- A camera head turns on this shaft, on top of a robot's post. Heights are from the post's top face.
- Two ball bearings of 15 mm bore: one from +1 down to -4, one from -16 to -21. Their inner rings are 18 mm outside, with a spacer between them.
- A gear of 15 mm bore lies from -37 to -21. Its M3 set screw is at -28.
- The head's base rests at +9. It has a 14 mm centring hole and two 4.5 mm holes, 32 mm apart across the axis.
- A rubber V-ring, for diameters of 43 to 48 mm, grips the shaft from +2.6 to +7 and wipes the post's top.
- A 5 mm bundle of wires passes along the axis and twists by 180° each way.
- Loads: 5 Nm of bending at the upper bearing, 1.7 Nm of torque.
- Rain and sand. 100 a year.

Nearly everything here is round and on one axis, so it is turned from 6061 bar, from both ends.

The stem is 15 mm for the bearings, with a 9 mm bore that leaves the wires room to twist. Bending gives 5,000 / 288 mm³ = 17 MPa. A 17.5 mm shoulder at +1 bears on the inner ring alone. The gear closes the stack from below.

Above it the shaft widens to a 44 mm flange, 7 mm thick. Its rim is the V-ring's seat, and its face carries the head. Two M4 threads go through it on a 16 mm radius and leave 4 mm of metal to the rim. A 14 mm spigot, 3 mm high, centres the head.

The set screw gets a milled flat, 6 mm long and 7 mm from the axis. At 1.7 Nm the screw sees about 240 N there.

CAD program (build123d, mm):

```python
"""Pan shaft."""

import math
from build123d import *

SEAT = 0.01  # off the stem, so that bearings and gear slide on
SLIP = 0.04  # off a shaft or spigot that slides into a bore
LEAD = 0.5  # lead-in chamfer
PAN_PLATE_T = 20
PAN_GEAR_Z = -PAN_PLATE_T - 17
PAN_FLANGE_TOP = 9
PAN_FLANGE_D, PAN_BOLT_R, PAN_FLAT, PAN_FLAT_L = 44, 16, 7, 6
PAN_SHAFT = [(9, PAN_GEAR_Z - 1, 1), (15 - SEAT, PAN_GEAR_Z - 1, LEAD), (15 - SEAT, 1), (17.5, 1), (17.5, 2), (PAN_FLANGE_D, 2, LEAD),
             (PAN_FLANGE_D, PAN_FLANGE_TOP, LEAD), (14 - SLIP, PAN_FLANGE_TOP), (14 - SLIP, PAN_FLANGE_TOP + 3, LEAD), (9, PAN_FLANGE_TOP + 3, 1)]
PAN_SET_Z = 9
Z = Vector(0, 0, 1)
STANDING = (Align.CENTER, Align.CENTER, Align.MIN)


def ring_of(radius, count, phase=0):
    """Points on a bolt circle."""
    turns = [math.radians(phase + 360 * k / count) for k in range(count)]
    return [(radius * math.cos(a), radius * math.sin(a)) for a in turns]


def facing(point, out, across=None):
    """A place at the point, with its z along out and its x along across."""
    return Plane(origin=point, x_dir=across, z_dir=out).location


def half_section(rows):
    """The sketch that is revolved into a turned piece."""
    with BuildSketch(Plane.XZ) as section:
        Polygon(*[(row[0] / 2, row[1]) for row in rows], align=None)
        for d, z, size in (row for row in rows if len(row) == 3):
            corner = section.vertices().sort_by_distance((d / 2, z, 0))[0]
            if size > 0:
                chamfer(corner, size)
            else:
                fillet(corner, -size)
    return section.sketch


def drill(points, way, d, depth, lead=0):
    """Holes in the piece that is being built, with a lead-in chamfer if asked."""
    with Locations([facing(point, way) for point in points]):
        Cylinder(d / 2, depth, align=STANDING, mode=Mode.SUBTRACT)
        if lead:
            Cone(d / 2 + lead, d / 2, lead, align=STANDING, mode=Mode.SUBTRACT)


with BuildPart() as shaft:
    revolve(half_section(PAN_SHAFT), Axis.Z)
    drill([(u, v, 0) for u, v in ring_of(PAN_BOLT_R, 2, 45)], Z, 4, PAN_FLANGE_TOP)  # M4
    with Locations((PAN_FLAT + 1, 0, PAN_GEAR_Z + PAN_SET_Z)):  # flat for the gear's set screw
        Box(2, 15, PAN_FLAT_L, mode=Mode.SUBTRACT)

result = shaft.part
```
